- Keeps welding current in a rotating faceplate from entering the slewing ring that carries it, and centres the one on the other.
- Datum: turning axis and the slewing ring's front face.
- Slewing ring: 470 mm outside, 399 mm bore. In that bore stands its fixed inner ring, 397 mm outside, 7.5 mm behind the front face; nothing that turns may touch it.
- Faceplate: its back stands 3 mm ahead of the ring, with a groove 2 mm deep between diameters 384 and 474. Fitters need about 0.25 mm of play there to dial it in.
- Sixteen evenly spaced M10 screws and two opposite dowels, each midway between two screws, pass through on a 440 mm circle, each in an insulating tube 14 mm across.
- The screws clamp with 24 kN each; a 1,000 kg load overhangs the joint.
- Spatter and warm steel nearby. Yearly need: 100.

Clamp force is the main load: 16 × 24 = 384 kN. Spread flat over the slewing ring's whole face, less the holes, that is about 384,000 / 45,600 = 8.4 MPa. Phenolic laminate pressed across its layers carries this, and it stands the warmth.

I rout it from sheet, which needs no tooling. The spigot and the rim are cut in one set-up, because they set how true the faceplate runs before it is dialled in.

The body is 5 mm thick: 2 mm fill the faceplate's groove and 3 mm part the two steel faces. Its rim is 473.75 mm, which gives the 0.25 mm of play. Behind, a spigot 398.94 mm across and 3 mm long enters the ring's bore, with a small chamfer to start it. The bore of 389 mm leaves that spigot about 5 mm thick. Eighteen 14.2 mm holes pass the tubes freely.

The model, in CadQuery:

```python
"""Insulator. Its spigot enters the slewing ring's bore, and its rim the faceplate's groove."""

import math
import cadquery as cq

LEAD_IN = 0.5


def polar(radius, angle):
    return (radius * math.cos(math.radians(angle)), radius * math.sin(math.radians(angle)))


def circle(diameter, count, start=0):
    return [polar(diameter / 2, start + 360 * k / count) for k in range(count)]


RING_RACE = 398
RING_PLAY = 0.06
INSULATOR_T = 3
FACE_SCREW_CIRCLE = 440
FACE_SCREWS, FACE_DOWELS = circle(FACE_SCREW_CIRCLE, 16, 11.25), circle(FACE_SCREW_CIRCLE, 2, 67.5)
FACE_GROOVE, FACE_GROOVE_DEPTH, INSULATOR_PLAY = (384, 474), 2, 0.25  # the faceplate is dialled in within this play before its screws are tightened
INSULATOR_D, INSULATOR_BORE, INSULATOR_SPIGOT = FACE_GROOVE[1] - INSULATOR_PLAY, 389, 3  # spigot and rim pilot the faceplate on the ring
BUSH_HOLE = 14.2

top = INSULATOR_T + FACE_GROOVE_DEPTH
spigot = (
    cq.Workplane("XY")
    .circle((RING_RACE + 1 - RING_PLAY) / 2)
    .extrude(-INSULATOR_SPIGOT)
    .faces("<Z")
    .edges()
    .chamfer(LEAD_IN)
)
insulator = (
    cq.Workplane("XY")
    .circle(INSULATOR_D / 2)
    .extrude(top)
    .union(spigot)
    .faces(">Z")
    .workplane(origin=(0, 0, top))
    .hole(INSULATOR_BORE)
    .pushPoints(FACE_SCREWS + FACE_DOWELS)
    .hole(BUSH_HOLE)
)

result = insulator
```
